Close the back of a prosthetic hand, and let a fitter open it to change cords. Origin on the wrist axis at the palm's end; x to the fingers, y to the index finger, z out of the palm.

The palm half ends at z = −2. Its outline, to be continued flush, is 50 mm wide at the wrist and 77.5 mm at x = 79. A wrist ring of 22 mm radius reaches x = 12. An 8.4 mm wide notch in it bares a 38 mm hub, which takes a radial M2.5 screw at x = 4 from the back. A second M2.5 screw comes from the palm at (62.5, 1.25), through a block ending at z = −10.5, to z = −14.5.

Inside, moving parts and screw heads reach z = −16. The knuckle pins are at z = −6.5, x = 92, 95, 92, 89, y = 29, 10.5, −8, −26.5. Round each turns a finger of 9.5 mm radius, 17.6 mm wide.

Knocks, sweat and rain. 120 yearly.

It is a freeform skin that carries no working load. At 120 a year that means a filament print, standing on its wrist end, in ABS, which takes paint to match the palm.

The wall is about 2.5 mm, which keeps the inside clear of the mechanism. The edge stops at z = −2.2, leaving 0.2 mm to the palm, and the wrist end clears the ring by the same.

Over each knuckle the cover ends in a round lobe, 6 mm ahead of the pin. A dome raises it to z = −20.5, because a hollow of 10 mm radius is cut inside for the turning finger. That leaves 0.5 mm round the finger and about 4 mm of plastic under the dome.

Two screws hold it. An 8 mm square pad reaches through the ring's notch and bears on the hub under the wrist screw. A 7.5 mm boss meets the palm's block and holds an M2.5 insert, so the cover can be opened often.

The part in build123d (millimetres):

```python
"""Back cover. Held by the third wrist screw and by the screw in the palm."""

import math
from bisect import bisect
from functools import cache
from itertools import accumulate
from build123d import *

PLAY = 0.2  # a side, between printed pieces that are pushed together
GAP = 0.4  # between printed faces that move
FAR = 150  # a cut right through
CLEAR = {2.2: 2.5, 2.5: 2.9, 2.9: 3.2, 3: 3.4, 4: 4.5}
INSERT_D, INSERT_DEPTH = {2.5: 3.5, 3: 4, 4: 5}, {2.5: 6, 3: 7.5}  # holes for heat-set inserts
FINGER_PITCH, INDEX_Y, KNUCKLE_Z = 18.5, 29, -6.5
KNUCKLE_X = (92, 95, 92, 89)  # index, middle, ring, little
THUMB_AT, THUMB_YAW, THUMB_LEAN = (46, 24.5, 36), -5, 15  # its pad swings to the gap between index and middle finger
KNUCKLE_XY = [(x, INDEX_Y - k * FINGER_PITCH) for k, x in enumerate(KNUCKLE_X)]
KNUCKLES = [Location(Plane((x, y, KNUCKLE_Z), x_dir=(1, 0, 0), z_dir=(0, -1, 0))) for x, y in KNUCKLE_XY]
THUMB = Pos(THUMB_AT) * Rot(0, 0, THUMB_YAW) * Rot(0, THUMB_LEAN, 0) * Location(Plane.ZX)
WRIST = Location(Plane((0, 0, 0), x_dir=(0, 0, 1), z_dir=(1, 0, 0)))
NOTCH_Y = -4
PALM_ROWS = [(0, -25, 25, -25, 25, 2), (8, -25, 25, -24.5, 23.5, 2), (25, -27.5, 28.5, -22.5, 17, 2.3), (45, -32.5, 35, -21, 11.5, 2.8),
             (60, -35.5, 38.5, -20, 8.5, 3.3), (72, -37, 40.5, -19.5, 7.5, 3.8), (79, -37, 40.5, -19, 5.5, 4), (84, -37, 40.5, -19, 0, 4),
             (90, -36.5, 39.5, -19, -9, 4), (103, -34, 37, -18.5, -14, 4)]
ROOM_ROWS = [(9, -22.5, 22.5, -22, 20.5, 2), (25, -25, 26, -20, 14.5, 2.3), (45, -30, 32.5, -18.5, 9, 2.8), (60, -33, 36, -17.5, 6, 3.3),
             (72, -34.5, 38, -17, 5, 3.8), (105, -34.5, 38, -16, 5, 4)]
MOUND_ROWS = [(-38, -25, 15, -15, 0, 2.3), (-28, -25, 13, -15, 5, 2.3), (-20, -22, 11, -14.5, 9, 2.3), (-13, -16.5, 10.5, -13.5, 11.5, 2.8),
              (-7, -13.5, 10.5, -12.5, 12.5, 3.5), (0, -12, 10.5, -12.5, 12.5, 3.5)]
MOUND_BLEND = 9
SEAT_R, SEAT_W, SEAT_EDGE, SEAT_OPEN = 10, 18.8, 4.5, (-5.8, 26)  # the hollow that each finger turns in
COVER_Z = -2
LOBE_R, LOBE_REACH, FLANK_R = 12.5, 6, 8
DOME_L, DOME_R, DOME_BACK, DOME_Z = 18, 9, 5, -11.5
KNUCKLE_WALL = 57
BLOCK_Z = KNUCKLE_Z + NOTCH_Y
COVER_SCREW = (62.5, 1.25)
HEAD_BORE = 4.9
COVER_BOSS_D, COVER_BOSS_ROOT = 7.5, -18.6
RING_R = 22
RING_L = 12
HUB_D = 38
HUB_L = 8
HUB_SCREW_ANGLES = (24, -36, 180)
HUB_SCREW_SEAT = 20.6
KEY_W = 4


def polar(radius, angle):
    return Vector(radius, 0).rotate(Axis.Z, angle)


def section(x, y0, y1, z0, z1, n):
    """A superellipse across X, in two halves."""
    y, z, half, edges = (y0 + y1) / 2, (z0 + z1) / 2, (y1 - y0) / 2, []
    turns = [k * math.pi / 200 for k in range(201)]
    reach = [(abs(math.cos(t)) ** n + abs(math.sin(t)) ** n) ** (-1 / n) for t in turns]
    for high in (z1 - z, z0 - z):
        fine = [Vector(x, y + half * r * math.cos(t), z + high * r * math.sin(t)) for t, r in zip(turns, reach)]
        run = [0, *accumulate((b - a).length for a, b in zip(fine, fine[1:]))]
        spots = [(bisect(run, s := run[-1] * k / 12) - 1, s) for k in range(1, 12)]
        points = [fine[0], *(fine[i] + (fine[i + 1] - fine[i]) * ((s - run[i]) / (run[i + 1] - run[i])) for i, s in spots), fine[-1]]
        ways = [Vector(0, 0, math.copysign(run[-1] / 12, way * high)) for way in (1, -1)]
        edges.append(Edge.make_spline(points, ways, parameters=list(range(13)), scale=False))
    return Wire(edges)


def rounded(row, depth, edge):
    """Rows that close an end over depth: round in Y, and drawn in by edge on each side in Z."""
    x, y0, y1, z0, z1, n = row
    y, half = (y0 + y1) / 2, (y1 - y0) / 2
    rows = [(x + depth * math.sqrt(1 - f * f), y - half * f, y + half * f, z0 + edge * (1 - f), z1 - edge * (1 - f), n)
            for f in (0.98, 0.93, 0.85, 0.75, 0.6, 0.45, 0.3, 0.15)]
    return rows if depth > 0 else rows[::-1]


def even(rows, count):
    """Rows at even steps, on curves through the given ones that never overshoot them."""
    steps = [math.hypot(b[0] - a[0], max(abs(v - u) for u, v in zip(a[1:5], b[1:5]))) for a, b in zip(rows, rows[1:])]
    rates = [[(v - u) / h for u, v in zip(a, b)] for a, b, h in zip(rows, rows[1:], steps)]
    slopes = [rates[0], *([2 * p * q / (p + q) if p * q > 0 else 0 for p, q in zip(a, b)] for a, b in zip(rates, rates[1:])), rates[-1]]
    out = []
    for i in range(count):
        s, k = i * sum(steps) / (count - 1), 0
        while k < len(steps) - 1 and s > steps[k]:
            s, k = s - steps[k], k + 1
        t, h = s / steps[k], steps[k]
        out.append([(1 + 2 * t) * (1 - t) ** 2 * a + t * (1 - t) ** 2 * h * p + t * t * (3 - 2 * t) * b + t * t * (t - 1) * h * q
                    for a, b, p, q in zip(rows[k], rows[k + 1], slopes[k], slopes[k + 1])])
    return out


def body(rows, start=None, end=None, count=24):
    """A smooth loft along X. start and end are (depth, edge) of a rounded end."""
    rows = [*(rounded(rows[0], -start[0], start[1]) if start else []), *rows, *(rounded(rows[-1], *end) if end else [])]
    return Solid.make_loft([section(*row) for row in even(rows, count)])


def block(x, y, z):
    """A box between the limits x, y and z."""
    return Solid.make_box(*(abs(b - a) for a, b in (x, y, z)), Plane((min(x), min(y), min(z))))


def rod(d, start, end, at=(0, 0), plane=Plane.XY):
    """A cylinder along the plane's normal."""
    return plane.location * Pos(*tuple(at)[:2], min(start, end)) * Solid.make_cylinder(d / 2, abs(end - start))


def both(width):
    return -width / 2, width / 2


def outline(points):
    """A flat face through the points."""
    face = Face(Wire.make_polygon([Vector(p) for p in points]))
    return face if face.normal_at().Z > 0 else -face


def patch(x, y):
    return outline([(x[0], y[0]), (x[1], y[0]), (x[1], y[1]), (x[0], y[1])])


HUB_SCREWS = [Plane(polar(HUB_SCREW_SEAT, a) + (0, 0, HUB_L / 2), z_dir=polar(1, a)) for a in HUB_SCREW_ANGLES]


@cache
def palm_skin():
    with BuildPart() as skin:
        add(body(PALM_ROWS))
        add(THUMB * body(MOUND_ROWS, count=10))
        fillet(skin.edges(Select.NEW), MOUND_BLEND)
    return skin.part


@cache
def finger_seats():
    """The room that the four fingers swing in."""
    with BuildPart() as seat:
        with BuildSketch():
            RectangleRounded(6 * SEAT_R, 6 * SEAT_R, SEAT_R)
        extrude(amount=SEAT_W / 2, both=True)
        fillet(seat.faces().filter_by(Axis.Z).edges(), SEAT_EDGE)
    with BuildPart() as seats:
        with Locations(*KNUCKLES):
            add(seat.part.moved(Pos(2 * SEAT_R, 2 * SEAT_R)))
            add(block((SEAT_OPEN[0], 4 * SEAT_R), (SEAT_OPEN[0], 4 * SEAT_R), both(SEAT_OPEN[1])))
    return seats.part


def wrist_screw_holes():
    with BuildPart() as holes:
        with Locations(*(WRIST * seat.location for seat in HUB_SCREWS)):
            add(rod(CLEAR[2.5], -KEY_W, 0))
            add(rod(HEAD_BORE, 0, HUB_L))
    return holes.part


with BuildPart() as dome:
    with BuildSketch():
        Ellipse(DOME_L, DOME_R)
        split(bisect_by=Plane.XZ)
    revolve(axis=Axis.X)
with BuildPart() as cover:
    add(palm_skin())
    with Locations(*((x - DOME_BACK, y, DOME_Z) for x, y in KNUCKLE_XY)):
        add(dome.part, rotation=(-90, 0, 0))
    with BuildSketch(Plane.XY.offset(COVER_Z - PLAY)):  # a lobe over each knuckle
        add(patch((-1, min(KNUCKLE_X) - LOBE_REACH), both(FAR)))
        for x, y in KNUCKLE_XY:
            SlotCenterPoint((KNUCKLE_WALL, y), (x + LOBE_REACH - LOBE_R, y), 2 * LOBE_R)
    extrude(amount=-FAR, mode=Mode.INTERSECT)
    add(body(ROOM_ROWS), mode=Mode.SUBTRACT)
    add(finger_seats(), mode=Mode.SUBTRACT)
    with BuildSketch(Plane(KNUCKLES[0]), Plane(KNUCKLES[-1])):  # the flanks end blunt round the outer knuckles
        with Locations((FLANK_R, FLANK_R)):
            RectangleRounded(4 * FLANK_R, 4 * FLANK_R, FLANK_R)
    extrude(amount=SEAT_OPEN[1] / 2, both=True, mode=Mode.SUBTRACT)
    add(rod(2 * (RING_R + PLAY), -1, RING_L + GAP, plane=Plane.YZ), mode=Mode.SUBTRACT)
    add(block((0, HUB_L), both(HUB_L), (-RING_R - 1, -HUB_D / 2)))  # bears on the hub, through a notch in the wrist ring
    add(wrist_screw_holes(), mode=Mode.SUBTRACT)
    add(rod(COVER_BOSS_D, COVER_BOSS_ROOT, BLOCK_Z, COVER_SCREW))
    add(rod(INSERT_D[2.5], BLOCK_Z - INSERT_DEPTH[2.5], BLOCK_Z, COVER_SCREW), mode=Mode.SUBTRACT)

result = cover.part
```
